- Closes the front of a sheet-steel hood that stands on a flat plate over a gear drive.
- Datum: the plate's top face and the vertical plane through the spindle.
- The hood's opening is 556 mm wide and 303 mm high inside, with 2 mm radii in its two upper corners.
- A spindle flange 124 mm across turns in this opening, its axis 85 mm above the plate.
- Hood and front wall are lowered over the spindle as one piece and lifted off the same way.
- Right behind the wall stands a felt wiper, 160 mm wide with a round top about the same axis. It seals on the flange.
- In front, a turning faceplate runs 6 mm from the hood's front edge. The ends of its two posts stand 2 mm proud of its back and pass at 4 mm.
- Dust and spatter; no load.
- Needed: 40 a year.

The wall only has to shut the opening and let the spindle through. It is a flat laser-cut blank of 2 mm DC01, the same sheet as a light hood, so the two weld together easily. It lies inside the hood's edge and takes nothing from the 6 mm in front, nor from the 4 mm at the post ends.

The outline follows the opening, 556 x 303 mm, with 2 mm radii at the top.

A round hole would trap the spindle. The opening is therefore a slot, 130 mm wide, with its round end about the axis and its lower end open, so the hood drops straight over the flange. That leaves 3 mm round the flange. The felt behind laps the slot by 15 mm on each side and closes what remains. No flange or fold is needed, since the weld to the hood stiffens the edge.

The model, in build123d:

```python
"""Hood front, drawn lying flat: y runs up from the plate's top face, x = 0 is the vertical plane through the spindle, and z = 0 is the wall's front.
AXIS_Z and TOP_Z are the heights of the spindle's axis and of the plate's top face above the floor."""

from build123d import *

AXIS_Z = 1000
BEND_R = {2: 2, 6: 8}  # inside radius for each thickness that is folded
TOP_Z = 915
COVER_T = 2
HOOD = (338, 560, 305)
HOOD_SLOT = 130


def cover_end(width, height, slot=0, thickness=COVER_T):
    """Welded into the hood's end; a slot lets it drop over the spindle."""
    with BuildPart() as part:
        with BuildSketch() as outline:
            Rectangle(width - 2 * COVER_T, height - COVER_T, align=(Align.CENTER, Align.MIN))
            fillet(outline.vertices().group_by(Axis.Y)[-1], BEND_R[COVER_T])
            if slot:
                SlotCenterToCenter(2 * (AXIS_Z - TOP_Z), slot, rotation=90, mode=Mode.SUBTRACT)
        extrude(amount=thickness)
    return part.part


result = cover_end(*HOOD[1:], HOOD_SLOT)
```
